An antenna housing stands on the sloping bow of an underwater vehicle's wing. It needs a streamlined base that also carries it. Speed is up to 1 m/s, in seawater and sun.

Datum: the housing's axis and underside. The housing is 72 mm across and goes in from above; from 32.5 up it has a flange of 82 mm, and a ring of 88 mm surrounds it from 33 up. Its underside has M4 threads 24 to each side. A cable gland hangs 20 below it, on a lead whose plug, 21 across, must pass down into the wing.

The deck is 16.5 below the datum on the axis and falls 8° towards the bow. It has M4 inserts 90 ahead, 30 to each side, and 68 aft, 20 to each side. Two 8 mm holes for the wing's own screws, 88 ahead and 47 to each side, stay uncovered. The mast's foot ends 111 ahead, and a solar panel starts 267 aft. Two a year.

The base is a hump with no flat outside face, resting on an 8° slope. Powder-printed PA12 makes it in one piece without a mould. Solid nylon weighs about as much as the water it displaces, so there is no need to hollow it. It is filled and painted.

The hump is 272 mm long and about 96 mm wide at the deck, with flanks that flare into it. It starts 0.5 mm behind the mast's foot and tapers out 162 mm aft of the axis. Round the housing it rises as a collar to 0.3 mm under the flange and 0.8 mm under the ring. Print tolerance and paint can use up the 0.3 mm; the collar's top is then sanded until the housing sits on its floor.

A 72.6 mm socket takes the housing. Two screws from below pull it down on a floor 11 to 22 mm thick, of which 6 mm is left over their sunk heads, and a 24 mm hole passes the plug. Four screws in 8 mm recesses hold the hump to the deck. The front pair would leave thin lips in the steep flank, so those recesses open right through it.

The part in build123d (millimetres):

```python
"""Dome fairing. x runs aft from the vehicle's nose, y to starboard, z up from the floor under its stand; the brief's datum is at x 328, y 0, z 357."""

import math
from bisect import bisect
from collections import namedtuple
from itertools import accumulate
from build123d import *

DECK_Z = 370
BOW_KNEE_X = 538
BOW_SLOPE = 8
LEAD_WAY_D = 24
DOME_X = 328
DOME_RING_D = 88
DOME_RING_Z = (390, 403)
CUP_D = 72
CUP_Z = 357
CUP_SCREW_Y = 24
HUMP = [(217.5, 31, 340, 2.4), (228, 38, 363, 2.4), (250, 43, 378, 2.3), (290, 47, 385, 2.3), (330, 47, 387, 2.3), (368, 42, 388, 2.1),
        (400, 32, 381, 1.7), (440, 19, 370, 1.6), (470, 9, 365.5, 1.6), (490, 3, 364.5, 1.8)]  # x, half width, top, fullness
HUMP_WAIST, HUMP_TOE, SEAM = 0.9, 0.14, (0.8, 0.5)  # the fairing's flanks flare into the deck; width and depth of a seam
HUMP_SCREWS, HUMP_SINK = ((238, 30, 344.5), (396, 20, 362)), 8  # x, y, seat; width of the heads' recesses
SIDES = (1, -1)
UP = (0, 0, 1)
DOWN = (0, 0, -1)
ON_BASE = (Align.CENTER, Align.CENTER, Align.MIN)
CLEAR = {3: 3.4, 4: 4.5, 5: 5.5, 6: 6.6, 8: 9}
SINK = {3: 6.9, 4: 9.2, 5: 11.6}  # for ISO 10642 heads
Bore = namedtuple("Bore", "at along d depth tap pitch tap_depth sink ream flat", defaults=(0, 0, 0, 0, 0, False))


def sin(degrees):
    return math.sin(math.radians(degrees))


def cos(degrees):
    return math.cos(math.radians(degrees))


def tan(degrees):
    return math.tan(math.radians(degrees))


def facing(at, z, x=None):
    """The place at a point whose z axis points along z."""
    return Plane(at, x_dir=x or ((0, 1, 0) if abs(Vector(z).X) > 0.9 else (1, 0, 0)), z_dir=z).location


def clear(at, along, m, depth, sunk=False):
    return Bore(at, along, CLEAR[m], depth, sink=SINK[m] if sunk else 0)


def drill(holes):
    """Cuts drilled, tapped, reamed and countersunk holes in the part that is being built."""
    tools = []
    for h in holes:
        r, wide = h.d / 2, (h.tap or h.ream or h.d) / 2
        lead = 0 if h.flat else 0.5
        mouth = [(h.sink / 2 + lead, -lead), (wide, h.sink / 2 - wide)] if h.sink else [(wide, -lead)]
        step = h.tap_depth or h.depth - 0.5
        rest = [(wide, step), (r, step)] if wide > r and step < h.depth else []
        points = [(0, -lead), *mouth, *rest, (r if rest else wide, h.depth), (0, h.depth + (0 if h.flat else r / tan(59)))]
        tools.append(Solid.revolve(Face(Wire.make_polygon([(a, 0, b) for a, b in points])), 360, Axis.Z).moved(facing(h.at, h.along)))
    add(tools, mode=Mode.SUBTRACT)


def superellipse(x, half, z0, z1, n, toe=0):
    """A closed outline across x; n is 2 for an ellipse, and more for a fuller one; toe: by what share it flares at mid-height."""
    power = lambda v: math.copysign(abs(v) ** (2 / n), v) if abs(v) > 1e-9 else 0
    flare = lambda v: 1 + toe * math.exp(-(v / 0.25) ** 2)
    fine = [Vector(x, half * power(sin(k / 2)) * flare(power(cos(k / 2))), (z0 + z1) / 2 - (z1 - z0) / 2 * power(cos(k / 2))) for k in range(721)]
    run = [0, *accumulate((b - a).length for a, b in zip(fine, fine[1:]))]
    spots = [(bisect(run, s := run[-1] * k / 40) - 1, s) for k in range(40)]
    points = [fine[i] + (fine[i + 1] - fine[i]) * ((s - run[i]) / (run[i + 1] - run[i])) for i, s in spots]
    return Wire([Edge.make_spline(points, periodic=True, parameters=list(range(41)))])


def between(rows, x):
    """The row at x, on curves that pass through the given rows and never overshoot them."""
    rates = [[(v - u) / (b[0] - a[0]) for u, v in zip(a, b)] for a, b in zip(rows, rows[1:])]
    slopes = [rates[0], *([2 * p * q / (p + q) if p * q > 0 else 0 for p, q in zip(a, b)] for a, b in zip(rates, rates[1:])), rates[-1]]
    k = min(max(bisect([r[0] for r in rows], x) - 1, 0), len(rows) - 2)
    h = rows[k + 1][0] - rows[k][0]
    t = (x - rows[k][0]) / h
    return [(1 + 2 * t) * (1 - t) ** 2 * a + t * (1 - t) ** 2 * h * p + t * t * (3 - 2 * t) * b + t * t * (t - 1) * h * q for a, b, p, q in zip(rows[k], rows[k + 1], slopes[k], slopes[k + 1])]


def steps(a, b, count):
    return [a + (b - a) * k / count for k in range(count + 1)]


def bow_z(x):
    return DECK_Z - (BOW_KNEE_X - x) * tan(BOW_SLOPE)


HUMP_HOLES = [*(h for x, y, seat in HUMP_SCREWS for s in SIDES for h in (Bore((x, s * y, seat), UP, HUMP_SINK, 50, flat=True), clear((x, s * y, seat), DOWN, 4, 30))),
              *(h for s in SIDES for h in (Bore((DOME_X, s * CUP_SCREW_Y, CUP_Z - 6), DOWN, 8, 30, flat=True), clear((DOME_X, s * CUP_SCREW_Y, CUP_Z - 6), UP, 4, 7)))]

with BuildPart() as fairing:
    sections = []
    for x in [HUMP[0][0] + d for d in (0, 4, 9)] + steps(HUMP[0][0] + 16, HUMP[-1][0], 20):
        _, half, top, n = between(HUMP, x)
        middle = bow_z(x) - 2
        sections.append(superellipse(x, HUMP_WAIST * half, 2 * middle - top, top, n, HUMP_TOE))
    add(Solid.make_loft(sections))
    with Locations((DOME_X, 0, 330)):
        Cone(DOME_RING_D / 2 + 2, DOME_RING_D / 2, DOME_RING_Z[0] - 0.8 - 330, align=ON_BASE)
    split(bisect_by=Plane((BOW_KNEE_X, 0, DECK_Z), z_dir=(-sin(BOW_SLOPE), 0, cos(BOW_SLOPE))))
    with BuildSketch(Plane.XZ):  # the seam along the crown, ahead of the dome
        with BuildLine():
            crown = Spline(*((x, between(HUMP, x)[2] - SEAM[1]) for x in steps(HUMP[1][0], DOME_X - CUP_D / 2, 8)))
            Polyline(crown @ 1, crown @ 1 + Vector(0, 8), crown @ 0 + Vector(0, 30), crown @ 0)
        make_face()
    extrude(amount=SEAM[0] / 2, both=True, mode=Mode.SUBTRACT)
    drill([Bore((DOME_X, 0, CUP_Z), UP, CUP_D + 0.6, 50, flat=True), Bore((DOME_X, 0, CUP_Z), DOWN, LEAD_WAY_D, 30), *HUMP_HOLES])
    x, y, seat = HUMP_SCREWS[0]
    with Locations(*((x, s * (y + HUMP_SINK / 2), seat) for s in SIDES)):  # the front recesses open through the steep flank, and leave no thin lip
        Box(HUMP_SINK, HUMP_SINK, 30, align=ON_BASE, mode=Mode.SUBTRACT)

result = fairing.part
```
